This spring holds down the hinged latch hood of an outdoor fuse and returns it after each lift.

It sits round the hood's 5 mm pivot rivet, between two lugs 22 mm apart. Taking the rivet's axis as datum, the support's flat top is 7.5 mm below and the room ends 8.5 mm above. The hood offers a flat underside 7.5 mm above the axis, from 9 to 14.5 mm behind it, where a step ends it. Push this face up and the support down.

With the hood down we want about 1.4 Nm. The hood then lifts a further 16°, and the torque there should stay under 2.5 Nm, because the lineman has to overcome it with a stick.

Rain and sleet reach the spring, and nobody will service it. Order quantity is 20,000 a year.

A torsion coil suits this place, because the rivet already runs through the room and the two faces lie at equal distances from it. It is coiled from 3 mm stainless spring steel 301, which can stay wet without a coating that would wear off.

The mean diameter is 12 mm, so the coil is 15 mm outside and its legs lie flat on faces 7.5 mm from the axis. Five and a half turns bring the legs out on opposite sides, both pointing back. They are 13.5 mm long and end 1 mm short of the hood's step. The coil is 20 mm long between lugs 22 mm apart.

Fitting winds it 24° tighter: 185,000 × 3⁴/(64 × 12 × 5.5) × 0.42 rad = 1,490 Nmm, or about 1.4 Nm with the legs' own give. At full lift it reaches about 2.4 Nm. The wire then sees 32 × 2,400/(π × 3³) = 900 MPa, or about 1,100 MPa on the inside of the curve. A 2.5 mm wire would give less than half the torque at the same angle.

CAD program (CadQuery, mm):

```python
"""Hood spring, drawn as fitted with the hood down; coil it so that the loose legs spread 24° apart at their tips.

Z is the rivet's axis, the legs point back along -Y, and the hood's and support's faces lie across X.
"""

import cadquery as cq

# Hood coil
wire = 3
radius = 6
turns = 5.5
pitch = 3.1
leg_length = 13.5

length = turns * pitch
helix = cq.Wire.makeHelix(pitch, length, radius, center=cq.Vector(0, 0, -length / 2)).Edges()[0]
start, end = helix.startPoint(), helix.endPoint()
leg = cq.Edge.makeLine(start - cq.Vector(0, leg_length, 0), start)
end_leg = cq.Edge.makeLine(end, end - cq.Vector(0, leg_length, 0))
path = cq.Wire.assembleEdges([helix, leg, end_leg])

result = (
    cq.Workplane("ZX", origin=leg.startPoint().toTuple())
    .circle(wire / 2)
    .sweep(path, transition="transformed")
)
```
